A finger switches a breaker's mains contacts on with this lever, which swings 85 degrees about a 2 mm steel pin. Take sizes across from the breaker's middle plane. The lever passes through a cover slot between 4.6 and 13.4 mm, with 6.6 mm of radius free round the pin, and turns in a 4.6 mm hole in the side wall, whose outer face is at 17.8. A 1.4 mm wire link enters from the outer side to 9.5 mm, 5 mm from the axis and 71.5 degrees from the grip toward the on side; it pushes with 34 N. A 0.5 mm torsion spring on the inner side needs a hold for its leg. The neighbouring handle's tab reaches 2.1 mm over the middle plane, 8.2 to 11.2 mm from the axis, and must be carried along toward on. Yearly need: 300,000.

The finger touches this piece and live parts lie behind it, so it is moulded in flame-retardant PA6, drawn along the pivot.

A drum of 6.4 mm radius and 8.5 mm width fills the slot at every angle. It is cored from the outer side to a 1.4 mm rim and a floor of about the same thickness. A solid wedge stays round the link's hole, where 34 N on 1.4 x 3.75 mm of wire gives 6.5 MPa.

The 4.4 mm hub turns in the side wall. Its 2.35 mm bore runs on the pin, and a 1.4 mm peg holds the spring's leg.

The grip is 17.5 mm wide, nearly the full module, and ends 16.6 mm from the axis, with 13 small ribs for the finger. A notch in its inner end takes the neighbour's tab. The notch is open on the on side, so this handle pushes the tab toward on but can fall to off without it.

CAD program (CadQuery, mm):

```python
"""Main handle."""

from math import cos, radians, sin, tan
import cadquery as cq

DRAFT = 0.6
HALF_W = 17.8
MID = 0.7
OFF = 133
DRUM_R = 6.4
HUB_D = 4.4
STEM = 1.8
SLOT = (4.6, 13.4)
GRIP = [(8.2, -STEM), (12.3, -3), (16.6, -2), (16.6, 2), (12.3, 3), (8.2, STEM)]
GRIP_X = (0.3, 17.8)
GRIP_BLEND = 0.6
GRIP_RIBS = (1.7, 16)
RIB_PITCH = 0.95
BORE = 2.1
CRANK_R = 5
CRANK_OFF = 61.5
LINK_D = 1.4
SPRING_R = 2.75
HANDLE_SPRING_AT = 260


def polar(r, angle, about=(0, 0)):
    return about[0] + r * cos(radians(angle)), about[1] + r * sin(radians(angle))


def at(z):
    return cq.Workplane("XY", origin=(0, 0, z))


def pad(profile, depth):
    """Extrudes a moulded feature; a deep one narrows by the draft."""
    return profile.extrude(depth, taper=DRAFT if abs(depth) > 3.01 else 0)


def discs(diameter, z0, z1, *centres):
    return pad(at(z0).pushPoints(centres or [(0, 0)]).circle(diameter / 2), z1 - z0)


def box(h0, d0, h1, d1, z0, z1):
    profile = at(z0).center((h0 + h1) / 2, (d0 + d1) / 2).rect(h1 - h0, d1 - d0)
    return pad(profile, z1 - z0)


def flared(corners, z0, z1):
    """A polygonal cutter that widens by the draft from z0 to z1."""
    spread = abs(z1 - z0) * tan(radians(DRAFT))
    profile = at(z1).polyline(corners).close().offset2D(spread, "intersection")
    return profile.extrude(z0 - z1, taper=DRAFT)


def handle():
    """Drum, stem and ribbed grip, pointing along X."""
    inner, outer = SLOT[0] + 0.15, SLOT[1] - 0.15
    middle = -(inner + outer) / 2

    # drum with its notch, and the stem
    heel, toe = polar(5.6, -35), polar(DRUM_R, -19)
    tip = tuple(h + 1.5 * (t - h) for h, t in zip(heel, toe))
    notch = [heel, polar(7, -35), tip]
    body = cq.Workplane("XY")
    for x in (inner, outer):
        drum = discs(2 * DRUM_R, middle, -x).cut(flared(notch, middle, -x))
        half = drum.union(box(0, -STEM, 9, STEM, middle, -x))
        body = body.union(half) if body.solids().size() else half

    # grip
    outline = (
        cq.Sketch()
        .polygon(GRIP + GRIP[:1])
        .vertices(">X")
        .fillet(2.1)
        .reset()
        .vertices(">Y or <Y")
        .fillet(6)
        .reset()
    )
    rim = cq.Wire.assembleEdges(outline.edges("not <X").vals())
    outline.reset()
    near, far = [pad(at(middle).placeSketch(outline), -x - middle) for x in GRIP_X]
    grip = (
        near.union(far)
        .faces(">Z or <Z")
        .edges()
        .filter(lambda e: e.Center().x > GRIP[0][0] + 1)
        .fillet(GRIP_BLEND)
    )
    body = body.union(grip)

    # ribs around the grip
    spots = [rim.positionAt(0.5 + k * RIB_PITCH / rim.Length()).toTuple() for k in range(-6, 7)]
    for x in GRIP_RIBS:
        body = body.union(discs(0.6, middle, -x, *spots))

    # hubs and bore
    body = body.union(discs(HUB_D, -inner, -(MID + 0.2)))
    body = body.union(discs(HUB_D, -outer, -HALF_W))
    body = body.cut(discs(BORE + 0.25, -(MID + 0.2), -12.2))
    body = body.cut(box(-0.9, -0.9, 0.9, 0.9, -HALF_W, -14.8))  # accessory socket

    # screw hole and cross-shaped socket in the grip
    body = body.cut(discs(1.6, -GRIP_X[1], -8, (13.9, 0)))
    cross = box(9.2, -0.55, 11.8, 0.55, -GRIP_X[1], -8).union(
        box(9.95, -1.3, 11.05, 1.3, -GRIP_X[1], -8)
    )
    body = body.cut(cross)
    body = body.cut(discs(1.6, -GRIP_X[0], -6.8, (13.9, 0)))
    countersink = cq.Solid.makeCone(
        0.7, 1.9, 1.2, cq.Vector(13.9, 0, -GRIP_X[1] + 0.6), cq.Vector(0, 0, -1)
    )
    return body.cut(cq.Workplane(obj=countersink))


crank, (inner, outer) = polar(CRANK_R, CRANK_OFF - OFF), SLOT

# ring-shaped recess around the hub, left solid over a sector
z0, z1 = -outer, -inner - 1.6
slope = (z1 - z0) * tan(radians(DRAFT))
bore_r = (HUB_D + 0.2) / 2
recess = (
    cq.Workplane("XZ")
    .polyline([(bore_r, z0), (5, z0), (5 - slope, z1), (bore_r + slope, z1)])
    .close()
    .revolve(360, (0, 0), (0, 1))
    .cut(flared([(0, 0), polar(12, -95), polar(12, -20)], z0, z1))
)

spring_angle = HANDLE_SPRING_AT - OFF
peg = polar(3, spring_angle - 90, polar(SPRING_R + 0.95, spring_angle))

result = (
    handle()
    .cut(recess)
    .cut(discs(LINK_D + 0.18, -outer, -9.2, crank))
    .cut(box(8, -4, 11.5, -0.2, -GRIP_X[0], -2.9))  # the other handle's tab lies here
    .union(discs(1.4, -inner - 0.2, -inner + 1.3, peg))  # peg for the spring
)
```
